- Job: turns the arm of a belt tensioner against the belt, and also pushes the arm along its pivot to take up end play.
- Torque: at least 20.4 N m at the middle of a 35° swing, and within 30% of the mid value at both ends. The belt loads the spring by turning the arm clockwise, seen from the engine.
- Axial push: 150 N or more.
- Room as fitted: 43 mm long, between diameters of 43 and 60 mm.
- Ends, with the arm slack, angles anticlockwise seen from the engine: the arm-side end is pushed at 180°, the engine-side end rests at 90°. Both pushes act on the wire's cut ends at about 26 mm radius.
- The load must press the arm-side coil outward, where it works a brake.
- Up to 100 °C, constant small swings; 30,000 a year.

An outward push on the coil means loading the spring so that it unwinds. With these ends and this swing that makes it left-hand, with whole turns plus a quarter.

Spring steel wire of 6.35 mm at 52 mm mean diameter and 5.25 coils gives 0.335 N m per degree. Wound 50° when slack, it gives 16.7, 22.6 and 28.4 N m, a spread of 26% each way. Wire of 6 mm would give only 18 N m at the middle. Stress at full swing is 1,245 MPa, so the spring is stress-relieved and shot-peened after coiling.

The pitch as fitted is 7.0 mm, which leaves 0.6 mm between coils, so they don't rub. Coiled 53 mm long and pressed to 43 mm, it pushes with 216 N. The coil's outside is 58.4 mm and grows by 1 mm over the swing, still inside 60 mm. The ends are cut square, with no hooks.

The model, in FreeCAD:

```python
"""Torsion spring. As fitted, with the arm slack.

The arm-side end is drawn at 0°, which is 180° in the brief, with the wire's middle at z = 0; z points toward the engine.
"""

import math

import FreeCAD as App
import Part
from FreeCAD import Vector

FACE = 50
FLOOR = FACE - 3.5
DECK = 1.5
WIRE = 6.35
COIL_R = 26
COILS = 5.25
SHOE_FLOOR = 1.5
SEAT_H = 0.5  # least gap between the wire and the floor at the engine's end
COIL_START, COIL_END = DECK + SHOE_FLOOR + WIRE / 2, FLOOR - SEAT_H - WIRE / 2
PITCH = (COIL_END - COIL_START) / COILS

coil = Part.Wire(Part.makeHelix(PITCH, PITCH * COILS, COIL_R, 0, True).Edges)

profile = Part.Wire(
    Part.makeCircle(
        WIRE / 2,
        Vector(COIL_R, 0, 0),
        Vector(0, -2 * math.pi * COIL_R, PITCH),
    )
)
spring = coil.makePipeShell([profile], True, True)

result = spring
Part.show(result)
```
